- White weather cover for a sensor arch on a vehicle's roof. A metal hoop inside carries the load; the cover gives the shape and hides feet, spacer and cable.
- Datum: middle of the arch at the level of its two roof pads; x across, y along the vehicle, z up.
- Roof pads: flat, at z = 0, x = ±308 to ±372, 247 mm long in y; beyond that their edges fall away with a radius of 24.
- Metal hoop: aluminium, 3 mm thick, flat top at z = 267 to 270, legs down to x = ±341; 160 mm wide at the top and 232 at the pads. It should close the cover from below.
- Feet at the pads reach out to x = ±361 and are 10 mm high.
- Lidar: 103 mm across, stands on top in the middle at z = 301.5. Three M4 screws on a 64 mm circle, one of them at x = 0 toward +y, come up from the hoop through a spacer ring 80 mm across, whose top is at z = 298.5. Its cable leaves downward in the middle.
- Wind at 50 km/h, sun, rain, washing brushes.
- 500 a year.

The hoop takes the lidar's load, so the cover can be a thin shell. ASA keeps its white in the sun without paint. One-sided thermoforming suits the volume; the sheet starts at 6 mm, because it thins to about 3 over so deep a form.

The shell is a channel, open below, whose flanks reach 34 mm in from the outer surface. That brings their edges level with the hoop's underside, so the hoop closes it.

The flanks stand 240 mm apart at the pads and 160 at the top. They follow the hoop with 1 mm of play, and their slope is also the draft that frees the part from its mould. At the pads the legs are about 755 mm apart outside, which covers the feet. The upper corners have a radius of 110 and the long edges one of 10.

The top has three 4.5 mm holes and a 30 mm hole for the cable. The lidar's own screws clamp the cover on the spacer ring, so it needs no others. It hangs 1.5 mm clear of the pads, because it grows in the sun. At 40 K above the temperature at which it was fitted, the 298 mm from ring to pads grow 0.9 mm more in ASA than in the aluminium hoop (298 x 0.000072 x 40). A gap of 0.5 mm would close, and the legs would press on the pads; 1.5 mm leaves 0.6 mm.

The model, in FreeCAD:

```python
"""Sensor arch.

Drawn from the vehicle's datum, on the floor midway between the axles; the brief's datum lies here at x = 0, y = -285, z = 1483.5.
"""

import FreeCAD as App
import Part
from FreeCAD import Vector
from math import cos, radians, sin, sqrt

Z = Vector(0, 0, 1)
FAR = 2000
WALL = 3
LAMP_NECK_D = 30
ARCH_Y, ARCH_TOP_Z, ARCH_FOOT_Z = -285, 1785, 1484
ARCH_FOOT_X, ARCH_TOP_X, ARCH_LEG_R, ARCH_KNEE_R = 374, 112, 900, 110
ARCH_WIDTHS = (240, 160)
ARCH_DEPTH = 34
ARCH_EDGE_R = 10
ARCH_TRIM = 1  # lifts the legs' edges to 1.5 above the pads, as the cover grows 0.9 more than the hoop in the sun
CLEARANCE = {3: 3.4, 4: 4.5, 4.2: 4.5, 4.8: 5.5, 5: 5.5, 6: 6.6, 8: 9, 10: 11, 12: 12.5}


def circle_of(count, d, first=90):
    return [(d / 2 * cos(radians(first + 360 * k / count)), d / 2 * sin(radians(first + 360 * k / count))) for k in range(count)]


# ISO4762
LIDAR_SCREW_D, LIDAR_SCREW_LENGTH = 4, 40
LIDAR_SCREWS = [Vector(x, ARCH_Y + y, ARCH_TOP_Z - ARCH_DEPTH) for x, y in circle_of(3, 64)]


def extrude_both(face, way):
    """A prism that runs along way to both sides of the face."""
    return face.translated(way * -1).extrude(way * 2)


def mirrored(p):
    """The point on the other half of the arch."""
    return Vector(-p.x, p.y, p.z)


def arch_profile(inset=0):
    """The sensor arch from the front; it runs on below the roof."""
    foot = Vector(ARCH_FOOT_X + 36, ARCH_Y, ARCH_FOOT_Z - 64)
    knee = Vector(ARCH_TOP_X, ARCH_Y, ARCH_TOP_Z)
    chord = foot - knee
    outward = Vector(-chord.z, 0, chord.x).normalize()
    leg_centre = (foot + knee) * 0.5 - outward * sqrt(ARCH_LEG_R ** 2 - (chord.Length / 2) ** 2)

    # The knee's arc touches the top line and the leg's arc from inside
    knee_z = ARCH_TOP_Z - ARCH_KNEE_R
    knee_x = leg_centre.x + sqrt((ARCH_LEG_R - ARCH_KNEE_R) ** 2 - (knee_z - leg_centre.z) ** 2)
    knee_centre = Vector(knee_x, ARCH_Y, knee_z)

    leg_r, knee_r = ARCH_LEG_R - inset, ARCH_KNEE_R - inset
    to_joint = (knee_centre - leg_centre).normalize()
    top = knee_centre + Z * knee_r
    knee_mid = knee_centre + (to_joint + Z).normalize() * knee_r
    joint = leg_centre + to_joint * leg_r
    end_z = foot.z + inset
    end = Vector(leg_centre.x + sqrt(leg_r ** 2 - (end_z - leg_centre.z) ** 2), ARCH_Y, end_z)
    leg_mid = leg_centre + ((joint - leg_centre) + (end - leg_centre)).normalize() * leg_r

    edges = [
        Part.LineSegment(mirrored(top), top).toShape(),
        Part.Arc(top, knee_mid, joint).toShape(),
        Part.Arc(joint, leg_mid, end).toShape(),
        Part.LineSegment(end, mirrored(end)).toShape(),
        Part.Arc(mirrored(end), mirrored(leg_mid), mirrored(joint)).toShape(),
        Part.Arc(mirrored(joint), mirrored(knee_mid), mirrored(top)).toShape(),
    ]
    return Part.Face(Part.Wire(edges))


def arch_flanks(inset):
    taper = (ARCH_WIDTHS[0] - ARCH_WIDTHS[1]) / 2 / (ARCH_TOP_Z - ARCH_FOOT_Z)
    flank = [(ARCH_WIDTHS[0] / 2 - inset - taper * rise, ARCH_FOOT_Z + rise) for rise in (-100, 400)]
    corners = flank + [(-y, z) for y, z in reversed(flank)]
    points = [Vector(0, ARCH_Y + y, z) for y, z in corners]
    return Part.Face(Part.makePolygon(points + points[:1]))


def arch_body(inset=0):
    body = extrude_both(arch_profile(inset), Vector(0, ARCH_WIDTHS[0], 0))
    body = body.common(extrude_both(arch_flanks(inset), Vector(FAR, 0, 0))).Solids[0]
    edges = [e for e in body.Edges if e.CenterOfMass.z > ARCH_FOOT_Z and abs(e.CenterOfMass.y - ARCH_Y) > 1]
    return body.makeFillet(ARCH_EDGE_R - inset, edges)


trim_z = ARCH_FOOT_Z + ARCH_TRIM
cover = arch_body().common(Part.makeBox(2 * FAR, 2 * FAR, FAR - trim_z, Vector(-FAR, -FAR, trim_z)))
cover = cover.cut(arch_body(WALL))
cover = cover.cut(extrude_both(arch_profile(ARCH_DEPTH), Vector(0, FAR, 0)))
cover = cover.cut(Part.makeCylinder(LAMP_NECK_D / 2, 2 * WALL, Vector(0, ARCH_Y, ARCH_TOP_Z), Z * -1))

# Holes that the lidar's screws pass through
for head in LIDAR_SCREWS:
    cover = cover.cut(Part.makeCylinder(CLEARANCE[LIDAR_SCREW_D] / 2, LIDAR_SCREW_LENGTH + 3, head, Z))

result = cover
Part.show(result)
```
